This part joins a prosthetic hand to its turning wrist. Depths are from the palm's end face, angles from the palm side.
- Palm: four M2.5 inserts on 47 mm, at ±45° and ±135°; centring recess 20.2 mm wide, 1.7 deep.
- Forearm: an acetal bush, bore 36 mm, which closes by about 0.08 when pressed in. Its end face lies at 3 mm. The shell around has a 56 mm bore.
- Retaining disc: flat against this part at 9 mm, with four M3 countersunk screws on 26 mm, at ±45° and ±135°.
- Cable sleeve, 16.06 mm outside, pressed through the centre.
- Lock bolt: 2.96 mm nose on the palm side (0°) at radius 24.8, which reaches from the forearm to a depth of 0.8 mm. It must lock every 30° from −90° to +90°.
- A 33.5 × 1.5 mm O-ring seals the bush against splashes.
- Pull: 216 N, on a line 24.6 mm to the palm side of the axis. Yearly need: 150.

Nearly every surface here is round about one axis, so I turn the part from 6061-T6 bar, drill it in a jig and anodise it against sweat. Printed nylon would neither run true in the bush nor hold threads and lock holes as well.

The spigot is 35.84 mm, which leaves about 0.08 mm of play once the bush has closed. Its groove, 33.6 mm across and 2 mm wide, squeezes the O-ring by 0.34 mm, or 23%, in the closed bush. The flange is 55 mm wide and 3 mm thick. The bolt enters it by 2.2 mm, in one of seven 3.1 mm holes. The two palm screws on that side lie midway between lock holes, and their countersinks leave about 2 mm of metal. The pull lies off the axis, so the four don't share it evenly. With the flange's edge on the back of the hand as the pivot, the two on the palm side carry 216 × 52.1 × 44.1 / (2 × (44.1² + 10.9²)) = 120 N each. Round an insert 3.5 mm across and 4 mm long that is under 3 MPa of shear, which nylon bears.

Four M3 threads for the retaining disc run through spigot and flange. A 20 mm pilot, 1.5 mm high, centres the hand. The 16 mm bore holds the sleeve.

The model, in OpenSCAD:

```openscad
// Wrist plate. z = 0 is the spigot's end, at a depth of 9 mm from the palm's end face, and z rises toward the palm; +y is the palm side.

$fn = 96;

SPIGOT_D = 36;
SPIGOT_PLAY = 0.16;  // pressing the bush in takes up half of the play
SPIGOT_L = 6;
CABLE_BORE = 16;
WRIST_FLANGE_D = 55;
WRIST_FLANGE_T = 3;
PILOT_D = 20;
PILOT_H = 1.5;
O_GROOVE_D = 33.6;
O_GROOVE_W = 2;
O_GROOVE_Z = 2.6;
PALM_CIRCLE = 47;
SPIGOT_CIRCLE = 26;
WRIST_TURN = 90;
LOCK_R = 24.8;
LOCK_STEP = 30;
LOCK_HOLE = 3.1;
CLEAR = 2.7;      // M2.5
SUNK_HEAD = 5.6;  // M2.5
CHAMFER = 0.3;
SUNK = 0.1;  // a countersunk head lies so far under the face
eps = 0.01;

spigot = SPIGOT_D - SPIGOT_PLAY;
top = SPIGOT_L + WRIST_FLANGE_T;
c = 2 * CHAMFER;
low = O_GROOVE_Z - O_GROOVE_W / 2;
high = O_GROOVE_Z + O_GROOVE_W / 2;

module on_circle(d, count, start = 0) {
    for (k = [0 : count - 1])
        rotate(start + 360 * k / count)
            translate([d / 2, 0, 0])
                children();
}

// A solid of revolution about z from (diameter, z) corners.
module turned(profile) {
    rotate_extrude()
        polygon([for (p = profile) [p[0] / 2, p[1]]]);
}

// A hole down from z = 0 that ends in the drill's point, with a countersink to mouth.
module drilled(d, depth, mouth) {
    cone = (mouth - d) / 2;
    turned([[0, 1], [mouth, 1], [mouth, 0], [d, -cone], [d, -depth], [0, -depth - 0.3 * d]]);
}

module through_hole(d) {
    translate([0, 0, -eps])
        cylinder(d = d, h = top + 2 * eps);
}

difference() {
    turned([
        [CABLE_BORE + 2 * c, 0], [spigot - 2 * c, 0], [spigot, c],
        [spigot, low], [O_GROOVE_D, low], [O_GROOVE_D, high], [spigot, high],
        [spigot, SPIGOT_L], [WRIST_FLANGE_D - c, SPIGOT_L], [WRIST_FLANGE_D, SPIGOT_L + CHAMFER],
        [WRIST_FLANGE_D, top - CHAMFER], [WRIST_FLANGE_D - c, top], [PILOT_D, top],
        [PILOT_D, top + PILOT_H - CHAMFER], [PILOT_D - c, top + PILOT_H],
        [CABLE_BORE + 2 * c, top + PILOT_H], [CABLE_BORE, top + PILOT_H - c], [CABLE_BORE, c]
    ]);

    // palm holes, countersunk from the spigot's side
    translate([0, 0, SPIGOT_L])
        on_circle(PALM_CIRCLE, 4, 45)
            rotate([180, 0, 0])
                drilled(CLEAR, WRIST_FLANGE_T + 1, SUNK_HEAD + 2 * SUNK);

    // spigot holes
    on_circle(SPIGOT_CIRCLE, 4, 45)
        through_hole(3);

    // lock holes
    for (angle = [-WRIST_TURN : LOCK_STEP : WRIST_TURN])
        on_circle(2 * LOCK_R, 1, 90 + angle)
            through_hole(LOCK_HOLE);
}
```
